A swivelling drive box has an upright M8 screw on its lid that limits the swivel by striking a rubber buffer. The lid is 3 mm steel, too thin to hold that screw; this part anchors it from inside.

Datum: the screw's axis at the lid's underside; x points to the box's nearest end wall.
- The lid has a 9 mm hole for the screw, and a locknut sits on top.
- End wall at x = 12, with an inside bend radius of 3 mm.
- A gearhead lies 7.5 mm below the lid and partly under the part.
- Load: 290 N along y, either way, 26 mm above the datum.
- The screw must be adjustable from above, with the box closed.
- Permanent joint to the lid; 120 a year.

With the box closed nobody can hold a nut inside, so the thread has to belong to the box. A small plate welded under the lid does it, tapped M8 after welding.

The gearhead leaves 7.5 mm. Plate of 5 mm fits with 2.5 mm to spare and gives five millimetres of thread; 8 mm plate would touch. The locknut on the lid draws screw, lid and pad together, so the thread does not work loose under alternating knocks.

The load acts only along y and tips the screw with 290 N x 26 mm = 7.5 N m at the lid's underside. I therefore lay the pad's long side that way: 40 mm along y spreads the moment over the thin lid, and 18 mm along x ends where the wall's bend begins. The material is S235, laser-cut, with 2 mm corners.

The part in CadQuery (millimetres):

```python
"""Stop pad. Origin: on the screw's axis, at the pad's lower face, 5 mm below the lid's underside."""

import cadquery as cq

HEAVY = 5
STOP_SCREW_D = 8
STOP_PAD = (18, 40)

pad = (
    cq.Workplane("XY")
    .rect(*STOP_PAD)
    .extrude(HEAVY)
    .edges("|Z")
    .fillet(2)
    .faces(">Z")
    .workplane()
    .hole(STOP_SCREW_D)
)

result = pad
```
